Every bucket for a skid steer loader, 1,500 a year, needs a lasting label with its type, serial number, mass and rated load, readable from behind. It goes on the painted back wall, on a flat field from 600 to 910 mm left of the middle and from 300 to 542 mm up the wall, where it meets rain, mud and pressure washing but carries no load.

Nothing loads the label, so it only has to stay legible and stay on. Aluminium 5052-H32 doesn't rust.

At 0.5 mm it lies close to the wall and offers mud and water jets little edge to lift. It is 100 mm wide and 52 mm high, room for a few lines of text, and small in its field. The corners have a 2 mm radius, so that they neither cut hands nor peel easily.

It has no holes, because it is stuck on the finished paint; rivets would pierce the paint and start rust. The blank is laser cut, which needs no die.

CAD program (CadQuery, mm):

```python
"""Data plate."""

import cadquery as cq

TAG_H = 52
TAG_W = 100
TAG_T = 0.5
TAG_R = 2

result = (
    cq.Workplane("XY")
    .rect(TAG_H, TAG_W)
    .extrude(TAG_T)
    .edges("|Z")
    .fillet(TAG_R)
)
```
